Driven by an 11-tooth pinion, this wheel turns the propeller shaft of a micro quadcopter at 1/5.82 of motor speed, passing on 3.7 mN m in steady running and 11.9 if stalled, and takes the propeller's 0.4 N of lift on its top face through a 4 mm washer. The pinion has module 0.3, 20°, a shift of +0.35, a 4.11 mm tip circle and a 2.49 mm root circle, on 11.27 mm centres that grow by up to 0.1 mm in damp air. The shaft's lower end has a 1.27 mm pilot for 2.5 mm, then a straight knurl on 1.32 mm up to 4.8 mm, and is 1.47 mm from 5 mm on; the wheel goes on from below, inside a ring of 23 mm bore, and must be removable when worn. Yearly need: 400,000.

The ratio asks for 64 teeth, and a shift of -0.35 balances the pinion's. Tips 0.3 module longer than standard bring the outside to 19.77 mm and keep the contact ratio near 1.35 when the centres spread by 0.1 mm; standard tips would leave about 1.1.

I mould it in acetal, which runs without grease. Teeth, thrust face and bore pin sit in the same mould half, so that they run true to each other. The face is 2 mm wide. A 0.9 mm web about matches the rim under the teeth, so they cool alike, and four holes lighten it.

The 5 mm hub has a 1.3 mm bore. It slides freely on the pilot, so the teeth engage before the knurl bites; their upper ends draw in to help. The press then carries torque and lift, and a pin can push the shaft out again. Half of the hub's lower end is sunk by 0.4 mm to keep the gate's scar out of the way.

The model, in CadQuery:

```python
"""Main gear. Its top face, z = 0, bears the thrust washer. It slides on the shaft's pilot into mesh, and is then pressed on the knurl."""

import math
import cadquery as cq

DRAFT = 0.7
LEAD_IN = 0.3
ROOT_RADIUS = 0.4  # inside corners of the mouldings
MODULE, PRESSURE_ANGLE = 0.3, 20
GEAR_TEETH = 64
SHIFT, DEDENDUM = 0.35, 1.4  # in modules
TIP_EXTENSION = 0.3  # in modules: the wheel's tips are longer and the pinion's roots deeper, so that the teeth still overlap when damp air has spread the centres
GEAR_THINNING = 0.06
GEAR_FACE = 2
GEAR_WEB, GEAR_RIM_D, GEAR_HUB_D, GEAR_HUB_LENGTH, GEAR_BORE = 0.9, 16.4, 3.6, 5, 1.3
GATE_STEP = 0.4  # half of the hub's lower end is sunk for the gate's scar
TOOTH_NOSE = 0.45
GEAR_NOSE = 0.4
GEAR_HOLES, GEAR_HOLE_D, GEAR_HOLE_CIRCLE = 4, 2.4, 12.6


def slope(length, angle=DRAFT):
    return length * math.tan(math.radians(angle))


def level(z):
    return cq.Workplane("XY", origin=(0, 0, z))


def gear_outline(z, teeth, shift, addendum, dedendum, thinning, nose=0):
    """Involute teeth with round roots, the first on +x; at their leading end they are drawn in by nose, and so turn the other wheel into mesh."""
    pressure = math.radians(PRESSURE_ANGLE)
    pitch = MODULE * teeth / 2
    base, tip, root = pitch * math.cos(pressure), pitch + MODULE * (addendum + shift), pitch - MODULE * (dedendum - shift)
    thickness = MODULE * (math.pi / 2 + 2 * shift * math.tan(pressure)) - thinning
    start = max(base, root + MODULE / 4)
    middle = (start + tip) / 2

    def flank(radius, side, tooth):
        roll = math.acos(min(base / radius, 1))
        half = thickness / (2 * pitch) + math.tan(pressure) - pressure - math.tan(roll) + roll
        angle = 2 * math.pi * tooth / teeth + side * half
        drawn_in = radius * (1 - nose / tip)
        return drawn_in * math.cos(angle), drawn_in * math.sin(angle)

    profile = level(z).moveTo(*flank(start, -1, 0))
    for tooth in range(teeth):
        profile = (
            profile.threePointArc(flank(middle, -1, tooth), flank(tip, -1, tooth))
            .lineTo(*flank(tip, 1, tooth))
            .threePointArc(flank(middle, 1, tooth), flank(start, 1, tooth))
            .threePointArc(flank(root, 0, tooth + 0.5), flank(start, -1, tooth + 1))
        )
    return profile.close()


def gear_recess():
    """The hollow under the web, between hub and rim."""
    hub, rim = GEAR_HUB_D / 2, GEAR_RIM_D / 2
    return (
        cq.Workplane("XZ")
        .polyline([
            (hub - slope(GEAR_WEB), -GEAR_WEB),
            (rim, -GEAR_WEB),
            (rim, -GEAR_HUB_LENGTH),
            (hub - slope(GEAR_HUB_LENGTH), -GEAR_HUB_LENGTH),
        ])
        .close()
        .revolve(360, (0, 0, 0), (0, 1, 0))
        .faces(">Z")
        .edges()
        .fillet(ROOT_RADIUS)
    )


teeth = (GEAR_TEETH, -SHIFT, 1 + TIP_EXTENSION, DEDENDUM, GEAR_THINNING)
nose = cq.Solid.makeLoft(
    [gear_outline(-GEAR_NOSE, *teeth).val(), gear_outline(0, *teeth, TOOTH_NOSE).val()],
    True,
)
hub = level(0).circle(GEAR_HUB_D / 2).extrude(-GEAR_HUB_LENGTH)
gate = (
    cq.Workplane("XY", origin=(0, -GEAR_HUB_D / 2, -GEAR_HUB_LENGTH))
    .box(2 * GEAR_HUB_D, GEAR_HUB_D, GATE_STEP, centered=(True, True, False))
)

result = (
    gear_outline(-GEAR_FACE, *teeth)
    .extrude(GEAR_FACE - GEAR_NOSE)
    .union(cq.Workplane(obj=nose))
    .union(hub)
    .cut(gear_recess())
    .faces(">Z")
    .workplane(origin=(0, 0, 0))
    .cskHole(GEAR_BORE, GEAR_BORE + 2 * LEAD_IN, 90)
    .polarArray(GEAR_HOLE_CIRCLE / 2, 0, 360, GEAR_HOLES)
    .hole(GEAR_HOLE_D)
    .cut(gate)
)
```
